In a plasma jet a live rod has to be held at the centre of an earthed metal holder, and fed there with current and air. The supply strikes with up to 13 kV.

Datum: the jet's mounting face, z forward.
- Holder: 52 mm bore from its floor at z 4 to z 30. A 5 mm dowel stands 7 mm out of the floor at (0, 19).
- Ports at z 21: air at 240°; at 300° a socket with a 9 mm insulated nose, whose pin touches the rod.
- Rod: 6 mm from z 14, 12 mm from z 30 onward. A 5 mm cross pin passes through it at z 41, 330°, and takes 3 N m when the electrode is tightened.
- Ceramic tube: 34 mm bore, from z 32. An O-ring of 43 × 2.5 mm seals in front of the holder's bore.
- Air must enter the tube beside the rod.

1,500 a year.

PTFE insulates well, stands the heat at this cold end and turns easily from rod. It creeps under load, so the holder and the tube enclose it at the back and all round.

The body fills the holder's bore at 51.9 mm. A 33.8 mm nose runs on to z 50 inside the ceramic tube. The step between them, 43 mm across, locates the O-ring.

The rod's seat is reamed to 12.03 mm and is 20.5 mm deep. Behind it a 6.8 mm hole ends at z 13, which leaves 9 mm of solid PTFE to the earthed floor: 13 kV / 9 mm = 1.4 kV/mm, a small part of what PTFE holds. The cross pin's hole goes right through the nose, so the tube keeps the pin in. Its force is 3 N m / 12 mm = 250 N at each side of the rod.

Air enters by a 5 mm side hole and leaves forward by a 4 mm hole beside the rod. A blind hole for the dowel keeps both ports in line.

CAD program (CadQuery, mm):

```python
"""Insulator."""

import math
import cadquery as cq


def polar(radius, angle):
    return radius * math.cos(math.radians(angle)), radius * math.sin(math.radians(angle))


def radial(radius, angle, z=0):
    """A plane that faces away from the z axis, with its y upward."""
    return cq.Plane((*polar(radius, angle), z), (*polar(1, angle + 90), 0), (*polar(1, angle), 0))


def under(z, x=0, y=0):
    """A plane that faces -z; its own x and y are x and -y."""
    return cq.Plane((x, y, z), (1, 0, 0), (0, 0, -1))


SLIP = 0.03  # F7 seat for the rod
PORT_Z = 21
HOLDER_BORE = 52
STEM_D = 12
STEM_SEAT = 30
STEM_PIN_D, STEM_PIN_AXIS = 5, radial(0, 330, 41)
INSULATOR_DOWEL_D, INSULATOR_DOWEL_AT, INSULATOR_FRONT = 5, (0, 19), 50  # it lines the insulator's ways up with the holder's ports
INSULATOR_BACK = 4
INSULATOR = [
    (HOLDER_BORE - 2, INSULATOR_BACK), (HOLDER_BORE - 0.08, 5), (HOLDER_BORE - 0.08, 30),
    (43, 30), (43, 31.5), (33.8, 31.5), (33.8, INSULATOR_FRONT)]
SWIRL_R = 12.5
AIR_ANGLE = 240
POWER_ANGLE = 300


def spun(outside, plane=cq.Plane.XY()):
    """The solid of a turned profile, given as diameters and heights, about the plane's z."""
    points = [(0, outside[0][1]), *[(d / 2, z) for d, z in outside], (0, outside[-1][1])]
    solid = cq.Workplane("XZ").polyline(points).close().revolve(360, (0, 0), (0, 1))
    return cq.Workplane(obj=solid.val().moved(cq.Location(plane)))


def pointed(d, floor):
    """The end of a drilled hole, with the drill's point below the floor."""
    return [(0.2, floor - 0.3 * d), (d, floor)]


body = spun(INSULATOR)

# front
front = cq.Plane((0, 0, INSULATOR_FRONT), (1, 0, 0), (0, 0, 1))
seat_d, seat_sink = STEM_D + SLIP, STEM_D + 1
seat_floor = STEM_SEAT - 0.5 - INSULATOR_FRONT
stem_seat = spun(
    [*pointed(STEM_D - 0.2, seat_floor), (seat_d, seat_floor), (seat_d, -(seat_sink - seat_d) / 2), (seat_sink, 0)],
    front)
contact_way = cq.Workplane(front).circle(6.8 / 2).extrude(-37)
front_air_way = spun(
    [*pointed(4, -30), (4, 0)],
    cq.Plane((*polar(SWIRL_R, AIR_ANGLE), INSULATOR_FRONT), (1, 0, 0), (0, 0, 1)))
body = body.cut(stem_seat).cut(contact_way).cut(front_air_way)

# side
cross_pin_hole = cq.Workplane(STEM_PIN_AXIS).workplane(offset=17).circle(STEM_PIN_D / 2).extrude(-36)
body = body.cut(cross_pin_hole)

# back
dowel_d, dowel_sink = INSULATOR_DOWEL_D + 0.1, 6
dowel_hole = spun(
    [*pointed(dowel_d, -8), (dowel_d, -(dowel_sink - dowel_d) / 2), (dowel_sink, 0)],
    under(INSULATOR_BACK, *INSULATOR_DOWEL_AT))
body = body.cut(dowel_hole)

# air side
air_way = spun([*pointed(5, -15), (5, 1)], radial(HOLDER_BORE / 2, AIR_ANGLE, PORT_Z))
body = body.cut(air_way)

# power side
socket_way = spun([*pointed(9.4, -23), (9.4, 1)], radial(HOLDER_BORE / 2, POWER_ANGLE, PORT_Z))
result = body.cut(socket_way)
```
